Our mower feels obstacles with bars across its front. Design the upper one on the right; one a year.

Everything is measured from the mower's centre line. The bar is held by two M4 screws, 18 and 116 mm out, each going through a spacer 9 mm across behind it into a sprung plunger. Another bar starts just left of the centre line and must move independently. The right tyre runs from 185 to 235 mm out, so it would be good to feel things coming at it as well.

When the mower clips a post, the bar's free end can take 100 N, straight back. It mustn't stay bent. It's the first thing to touch walls, kerbs and wet hedges.

The free end beyond the outer screw decides the section. A bar that ends 204 mm out overhangs that screw by 88 mm, so 100 N gives 8.8 N m. A flat strip 15.9 × 3.2 mm would see about 460 MPa at the screw hole and stay bent. An angle of the same height with a 7.9 mm flange comes to about 230 MPa, skew bending included, and 6061-T6 yields at 276.

Covering the whole tyre, out to 235 mm, would raise that to about 310 MPa, past yield. So the bar covers the first 19 mm of the tyre and leaves the rest.

It's sawn from angle section, 203 mm long, and starts 1 mm from the centre line to stay clear of its neighbour. The two 4.5 mm holes lie near the middle of the tall leg, where the spacers bear flat. Two small holes, one near the outer end and one in the flange, carry nothing. Anodising protects it from wet and scuffs.

The model, in CadQuery:

```python
"""Upper bar right. x runs from the mower's centre line out to its right, y down and z ahead: the flange is on top and points forward."""

import cadquery as cq

CLEAR = {3: 3.4, 4: 4.5, 5: 5.5, 6: 6.6, 8: 9, 12: 13}  # clearance holes
BAR_L, BAR_GAP, BAR_H, BAR_W, BAR_T, BAR_HOLE = 203, 1, 15.875, 7.938, 3.175, 8.5
PLUNGERS = (18, 116)


def angle_bar(x0, x1, w, h, t):
    """Angle section along x: legs on +y and +z."""
    return (
        cq.Workplane("YZ", origin=(x0, 0, 0))
        .polyline([(0, 0), (w, 0), (w, t), (t, t), (t, h), (0, h)])
        .close()
        .extrude(x1 - x0)
    )


plunger_holes = (
    cq.Workplane("XY")
    .pushPoints([(x, BAR_HOLE) for x in PLUNGERS])
    .circle(CLEAR[4] / 2)
    .extrude(BAR_T)
)
end_hole = cq.Workplane("XY").center(BAR_L - 9, BAR_HOLE).circle(2.5 / 2).extrude(BAR_T)

# the upper bars have one more, in their flange
flange_hole = cq.Workplane("XZ").center(8, (BAR_T + BAR_W) / 2).circle(2 / 2).extrude(-BAR_T)

result = (
    angle_bar(BAR_GAP, BAR_GAP + BAR_L, BAR_H, BAR_W, BAR_T)
    .cut(plunger_holes)
    .cut(end_hole)
    .cut(flange_hole)
)
```
